The bladder of a folding air muscle is a row of flat cells, each made of two leaves joined round the rim. This leaf closes one side of a middle cell and passes the air on to the next.

- Datum: the middle of the joint's hinge.
- The cloth cover's outer seam reaches 86 mm from the hinge and 48 mm to each side. Within 14.5 mm of the hinge the cover's layers lie on each other, and nothing fits between them.
- The passage to the next cell is centred 32 mm from the hinge. The air comes through a line of 4 mm bore.
- The leaf is sealed to its partner on one face and to the next cell on the other.
- Our jaws make seals 5 mm wide, and need 2 mm between two seals.
- Pressure is 3.5 bar; the cover carries the load.
- Forty a year.

The leaf is sealed on both faces, so a film with a knit on one side won't do. It is plain polyurethane film, 0.25 mm thick. Thin leaves matter here, because the whole row folds flat between two links.

The outline is half an oval, from 15 to 84 mm from the hinge and 44 mm to each side. It stays inside the cover's seam and clear of the closed cloth near the hinge. The corners have a 6 mm radius, so the rim's seal turns gently there.

The passage is a 10 mm hole, with over six times the area of the supply line. With a 5 mm seal round it, the ring reaches to 22 mm from the hinge. The rim's seal ends at 20 mm, which leaves the jaws their 2 mm.

Everything is flat, so the laser cuts outline and hole in one pass.

The part in build123d (millimetres):

```python
"""Ring leaf."""

from build123d import *

LEAF = 0.25
LEAF_START, LEAF_OVAL, LEAF_CORNER = 15, (69, 44), 6  # on the hinge's side the rim's weld ends 2 mm short of the weld round the hole
RING_AT = 32
RING_HOLE = 10
EAR_AT, EAR_ANGLE, EAR_LENGTH, EAR_WIDTH = (82, 18), 28, 22, 32  # an ear that only the first cell's leaves have, where the air comes in; not used here


def leaf_outline(ear=False):
    with BuildSketch() as outline:
        with Locations((LEAF_START, 0)):
            Ellipse(*LEAF_OVAL)
        split(bisect_by=Plane.YZ.offset(LEAF_START))
        fillet(outline.vertices().group_by(Axis.X)[0], LEAF_CORNER)
        if ear:
            with Locations(EAR_AT):
                SlotCenterToCenter(2 * EAR_LENGTH, EAR_WIDTH, rotation=EAR_ANGLE)
    return outline.sketch


ear = False
holes = [((RING_AT, 0), RING_HOLE)]

outline = leaf_outline(ear)
with BuildPart() as piece:
    extrude(outline, amount=LEAF)
    for centre, diameter in holes:
        with Locations(centre):
            Hole(diameter / 2)

result = piece.part
```
